This spring lifts a door lever back to level. Seen from the front, the lever's 16 mm shank turns 42° clockwise when pressed. Measure from the shank's axis with the lever at rest.

The inner end goes into a 1.5 mm slit in the top of the shank, open down to 4.25 mm from the axis. The outer end holds on a fixed oblong post, 11 mm wide and 5 mm high with round ends, centred 20 mm above the axis and with 4.5 mm of room all round. Between them is a round well, 33 mm across, centred 1.5 mm above the axis and 2.8 mm deep.

The lever's weight and friction take 0.25 Nm at rest, so give clearly more. At full travel stay below 0.6 Nm. It is greased once and must last 100,000 strokes. We need 20,000 a year.

Only 2.8 mm of depth calls for a flat spiral. It is coiled from patented spring steel wire, 2.5 mm wide and 1.3 mm thick, then phosphated.

Eight half turns, with radii from 10 to 15.25 mm, hold about 317 mm of wire. That gives 5.2 N mm per degree. The coils are formed 70° more open than the fitted shape drawn here, so they give 0.36 Nm at rest and 0.58 Nm after 42° more. The plain bending stress is then about 824 MPa. Life is to be tested, because stress near the hook will be higher.

The spiral runs outward anticlockwise, so pressing the lever winds it tighter. Neighbouring turns start 0.2 mm apart. The tang bends at 1.95 mm inside radius, 1.5 times the thickness, to avoid cracks. The hook passes under the post, round its end and 6 mm back along the top, so it can't swivel.

The model, in CadQuery:

```python
"""Spiral spring."""

from math import asin, cos, sin
import cadquery as cq

POST_W, POST_SPAN, POST_Y = 5, 6, 20  # oblong, so that the spring's hook can't turn on it
SLIT_W = 1.5
WIRE_T, WIRE_W = 1.3, 2.5
COILS, COIL_Y = [10 + 0.75 * k for k in range(8)], 0.75  # radii of eight half turns, and the centre of the first
TANG_L, TANG_R = 3.3, 2.6
TANG_X = (WIRE_T - SLIT_W) / 2
TANG_LEAN = asin((TANG_R - TANG_X) / (COILS[0] - TANG_R))  # radians
TANG_TIP = (TANG_X, COIL_Y + (COILS[0] - TANG_R) * cos(TANG_LEAN) - TANG_L)
HOOK_R = POST_Y - (COIL_Y + COILS[1] - COILS[0] + COILS[-1])
HOOK_LEAD = (POST_SPAN + POST_W + WIRE_T) / 2 - HOOK_R  # the straight under the post, which seats the hook on its end

# tang and first half turn
path = (
    cq.Workplane("XY")
    .moveTo(*TANG_TIP)
    .line(0, TANG_L)
    .tangentArcPoint(
        (-COILS[0] * sin(TANG_LEAN), COIL_Y + COILS[0] * cos(TANG_LEAN)), relative=False
    )
    .tangentArcPoint((0, COIL_Y - COILS[0]), relative=False)
)
# the other half turns, up on the right and down on the left
for k, radius in enumerate(COILS[1:]):
    path = path.tangentArcPoint((0, 2 * radius * (-1) ** k))
# hook
path = (
    path.line(-HOOK_LEAD, 0)
    .tangentArcPoint((0, 2 * HOOK_R))
    .line(POST_SPAN, 0)
    .wire()
)

result = (
    cq.Workplane("XZ", origin=(TANG_X, TANG_TIP[1], WIRE_W / 2))
    .rect(WIRE_T, WIRE_W)
    .sweep(path)
)
```
